Needed: the motor of an untethered microrobot, 50 a year. It is living tissue from C2C12 cells, triggered by field pulses in culture medium, and it bends a soft arch.

- The arch is a 10 kPa gel strip, 15 mm long and 3.5 mm wide. From its short tip, its back heads 72° up at 0 mm, 17° up at 4.5, 28° down at 7.5, 47° down at 10.5 and 56° down at 15.
- At its edges the strip is 0.8 mm thick from 1.5 to 12 mm, then thickens to 1.25 at 13.5.
- Its hollow face has four lengthwise grooves, 0.3 wide and 0.5 deep, at a pitch of 0.8 mm, from 1.5 to 13.5 mm.
- A usual pull of 0.2 mN must bend the arch by about 25° in all.
- Medium feeds only the outer tissue; count on 0.1 mm at work.
- A 3.3 mm bead must fit in the hollow.
- While the tissue grows, two pins through the middles of the strip's plain ends, at 0.75 and 14.25 mm, hold the arch open, 11.6 mm from pin to pin.

Only the outer 0.1 mm works, so extra thickness buys lever arm but makes the strip harder to bend. A belly of 0.4 mm puts the working layer about 0.7 mm from the bonded strip's neutral layer. At 0.2 mN that is 0.14 µN m, enough for the 25°. The bead still has its room.

The cells are mixed into a gel of collagen, GelMA and basement-membrane proteins, about 3 kPa. It is cast straight on to the arch in a closed mould. Once it has gelled, the mould comes off to let the medium in, and it grows into muscle in 14 days. The two pins keep it from curling the arch shut as it draws in. Casting fills the grooves, so four tongues key the muscle to the strip without glue.

The belly runs from 1.5 to 12 mm and is 3.1 mm wide, as the tissue draws in from the strip's edges. It thickens towards the long limb. Each end thins to half over 0.4 mm, so the belly has no full-height step there. The tongues run on alone to 13.5 mm and carry the bond past the belly's end.

The part in CadQuery (millimetres):

```python
"""Muscle."""

import math
import cadquery as cq

LENGTH = 15
BED, CAMBER = 0.8, 0.05  # the scaffold under the muscle: its thickness at the flanks, and the rise of its back between them
GROOVE_W, GROOVE_D, GROOVE_L = 0.3, 0.5, 12
GROOVES, GROOVE_PITCH = 4, 0.8  # the ribs between them are 0.5 thick, so that they fill and strip
GROOVE_FROM, GROOVE_TO = (LENGTH - GROOVE_L) / 2, (LENGTH + GROOVE_L) / 2
BELLY_W = 3.1  # the tissue draws in from the edges
BELLY_ROUND = 0.6  # radius of its flanks, as a share of its thickness
BELLY_TO, NOSE = 12, 0.4  # where the belly ends on the long limb; length of its rounded ends
STEP = 0.25  # between two sections of a loft
ARCH = [
    (72, 0.9, 0.1, 0.4),
    (71, BED, 0.7, 0.4),
    (49, BED, 0.55, 0.4),
    (17, BED, 0.2, 0.4),
    (-11, BED, CAMBER, 0.4),
    (-28, BED, CAMBER, 0.4),
    (-38, BED, CAMBER, 0.4),
    (-47, BED, CAMBER, 0.4),
    (-50, BED, 0.1, 0.55),
    (-51, 1.25, 0.25, 0.55),
    (-56, 1.3, 0.2, 0.55),
]


def arch(s):
    """The row of ARCH at s along the back, on a smooth curve through the rows."""
    last = len(ARCH) - 1
    k = min(int(s / LENGTH * last), last - 1)
    t = s / LENGTH * last - k
    near = (ARCH[min(max(k + i, 0), last)] for i in (-1, 0, 1, 2))
    return [b + t * (c - a + t * (2 * a - 5 * b + 4 * c - d + t * (3 * (b - c) + d - a))) / 2 for a, b, c, d in zip(*near)]


def station(s):
    """The strip's section plane at s: origin between the edges of the back, x across, y out of the back."""
    headings = [math.radians(arch(s * (k + 0.5) / 200)[0]) for k in range(200)]
    x = sum(map(math.cos, headings)) * s / 200
    z = sum(map(math.sin, headings)) * s / 200
    heading = math.radians(arch(s)[0])
    return cq.Plane(origin=(x, 0, z), xDir=(0, 1, 0), normal=(math.cos(heading), 0, math.sin(heading)))


def stations(start, end):
    return [start + k * STEP for k in range(round((end - start) / STEP) + 1)]


across = [GROOVE_PITCH * (k - (GROOVES - 1) / 2) for k in range(GROOVES)]


def tongues(s):
    """The sections of the tongues at s, from the floors of the grooves to the seeding face."""
    face = arch(s)[1]
    section = cq.Workplane(station(s))
    return [section.moveTo(x, -face + GROOVE_D / 2).rect(GROOVE_W, GROOVE_D).val() for x in across]


def belly_at(s):
    """How far the muscle stands off the seeding face at s."""
    into_nose = max(1 - min(s - GROOVE_FROM, BELLY_TO - s) / NOSE, 0)
    return arch(s)[3] * (1 - into_nose**2 / 2)


def muscle_section(s):
    """The belly at s with the tongues that key it into the grooves."""
    face, belly = arch(s)[1], belly_at(s)
    r = BELLY_ROUND * belly
    section = cq.Workplane(station(s)).moveTo(-BELLY_W / 2, -face)
    for x in across:
        section = section.lineTo(x - GROOVE_W / 2, -face).vLine(GROOVE_D).hLine(GROOVE_W).vLine(-GROOVE_D)
    return (
        section.lineTo(BELLY_W / 2, -face)
        .vLine(r - belly)
        .tangentArcPoint((-r, -r))
        .hLine(2 * r - BELLY_W)
        .tangentArcPoint((-r, r))
        .close()
        .val()
    )


muscle = cq.Workplane(obj=cq.Solid.makeLoft([muscle_section(s) for s in stations(GROOVE_FROM, BELLY_TO)]))
for tongue in zip(*(tongues(s) for s in stations(BELLY_TO, GROOVE_TO))):  # the bond runs on past the belly
    muscle = muscle.union(cq.Workplane(obj=cq.Solid.makeLoft(list(tongue))))

result = muscle
```
